Mud and grit must be kept off the axle nut and outer bearing of a tracked robot's wheels. Design the cover for the wheel's outer end. It turns with the wheel, and sixteen wheels per robot make 1,920 covers a year.

Zero is the wheel's outer face, with inward positive. The wheels are aluminium. Their bearing bore, 51.98 mm in diameter, is open at the face; the smallest hub's flat face is 76 mm across there. The fixed axle ends at 4.5, its nut at 8, and the bearing, which has its own seals, starts at 20. A guard plate stands 28 mm outside the face; the lip along its upper edge reaches in to 13 mm, and crosses the ends of both upper wheels.

There is no working load, only knocks from stones and rubble. The cover comes off whenever a bearing is changed, often in the field.

Since the bearing seals itself, this is a dirt shield and needs no seal of its own. I turn it from 6061, the same metal as the wheel, and anodise it.

A 51.9 mm spigot centres it in the bearing bore with under 0.1 mm of play. The spigot is 3 mm long, which leaves 1.5 mm to the end of the standing axle. The flange is 74 mm across, inside the smallest hub's 76 mm face, and 8 thick, which leaves 5 mm to the guard's lip.

Four M4 countersunk screws hold it, so no heads stand out to be knocked off. Their 61 mm circle leaves 2.5 mm of hub between thread and bore. The countersinks reach 70 mm across, just inside the flat face that the 1.5 mm edge bevel leaves. Nearly 6 mm of metal stays under each head against stones.

The part in build123d (millimetres):

```python
"""Wheel cap. Here z points outward, and the wheel's outer face, the brief's zero, lies at z = 408 (WHEEL_OUT)."""

from collections import namedtuple
from math import cos, radians, sin, tan
from build123d import *

def polar(r, angle, centre=(0, 0)):
    return (centre[0] + r * cos(radians(angle)), centre[1] + r * sin(radians(angle)))


def bolt_circle(d, count, start=0):
    return [polar(d / 2, start + 360 * k / count) for k in range(count)]


def oblong(x0, x1, y0, y1, r=0):
    return [(x0, y0, r), (x1, y0, r), (x1, y1, r), (x0, y1, r)]


DOWN = (0, 0, -1)
EDGE = 0.5  # lead-in on turned edges
CLEAR = {3: 3.4, 4: 4.5, 5: 5.5, 6: 6.6, 8: 9, 10: 11, 12: 13.5}
TRACK_X = 355
WHEEL_W = 106
WHEEL_OUT = TRACK_X + WHEEL_W / 2
CAP_D, CAP_T, CAP_SCREWS = 74, 8, bolt_circle(61, 4, 45)
B6205 = (25, 52, 15)
Drilled = namedtuple("Drilled", "at along d depth tap tap_depth pitch sink ream", defaults=(0, 0, 0, 0, False))  # depth: of the full diameter
Turned = namedtuple("Turned", "outer inner grooves inner_grooves", defaults=((), (), ()))  # profiles (d, z); grooves (d, z0, z1)


def countersunk(at, along, m, depth):
    return Drilled(tuple(at), tuple(along), CLEAR[m], depth, sink=round(2.24 * m, 2))


def steps(z, *lands, bore=False, edge=EDGE):
    """A turned profile from z up: each land is (d, to) or, as a cone, (d0, d1, to). Corners that stand out get a lead-in."""
    lands = [land if len(land) == 3 else (land[0], *land) for land in lands]
    out, points = -1 if bore else 1, []
    for k, (d0, d1, to) in enumerate(lands):
        before = out * (d0 - lands[k - 1][1]) if k else 9
        after = out * (d1 - lands[k + 1][0]) if k + 1 < len(lands) else 9
        room = d0 == d1 and to - z > 3 * edge > 0
        points += [(d0 - out * 2 * edge if before > 2 * edge + 1.7 else lands[k - 1][1], z), (d0, z + edge)] if room and before > 0 else [(d0, z)]
        points += [(d1, to - edge), (d1 - out * 2 * edge if after > 2 * edge + 1.7 else lands[k + 1][0], to)] if room and after > 0 else [(d1, to)]
        z = to
    return [p for k, p in enumerate(points) if not k or p != points[k - 1]]


def outline(corners):
    """A face through corners (x, y) or (x, y, radius)."""
    with BuildSketch() as face:
        Polygon(*[c[:2] for c in corners], align=None)
        for c in corners:
            if len(c) > 2 and c[2]:
                fillet(face.vertices().sort_by_distance((c[0], c[1], 0))[0], c[2])
    return face.sketch


def half_section(turned):
    """The face that a turned piece is revolved from."""
    outer, inner = turned.outer, list(turned.inner) or [(0, turned.outer[0][1]), (0, turned.outer[-1][1])]
    points = [(d / 2, z) for d, z in (*outer, *reversed(inner))]
    with BuildSketch(Plane.XZ) as face:
        Polygon(*[p for k, p in enumerate(points) if p != points[k - 1]], align=None)
        for d, z0, z1 in turned.grooves:
            add(outline(oblong(d / 2, max(outer)[0], z0, z1)), mode=Mode.SUBTRACT)
        for d, z0, z1 in turned.inner_grooves:
            add(outline(oblong(0, d / 2, z0, z1)), mode=Mode.SUBTRACT)
    return face.sketch


def drill(holes):
    """Drilled holes with their points; threads are plain at the major diameter."""
    for h in holes:
        mouth = [(h.sink, 0), (h.d, (h.sink - h.d) / 2)] if h.sink else [(h.tap, 0), (h.tap, h.tap_depth), (h.d, h.tap_depth)] if h.tap else [(h.d, 0)]
        point = [(h.d, h.depth), (0, h.depth + h.d / 2 / tan(radians(59)))]
        axis = Plane(h.at, z_dir=h.along)
        revolve(axis * half_section(Turned(mouth + point)), Axis(h.at, h.along), mode=Mode.SUBTRACT)


WHEEL_CAP = Turned(steps(WHEEL_OUT - 3, (B6205[1] - 0.1, WHEEL_OUT), (CAP_D, WHEEL_OUT + CAP_T - 1.5), (CAP_D, CAP_D - 3, WHEEL_OUT + CAP_T)))
CAP_HOLES = [countersunk((x, y, WHEEL_OUT + CAP_T), DOWN, 4, CAP_T + 1) for x, y in CAP_SCREWS]

with BuildPart() as cap:
    revolve(half_section(WHEEL_CAP), Axis.Z)
    drill(CAP_HOLES)

result = cap.part
```
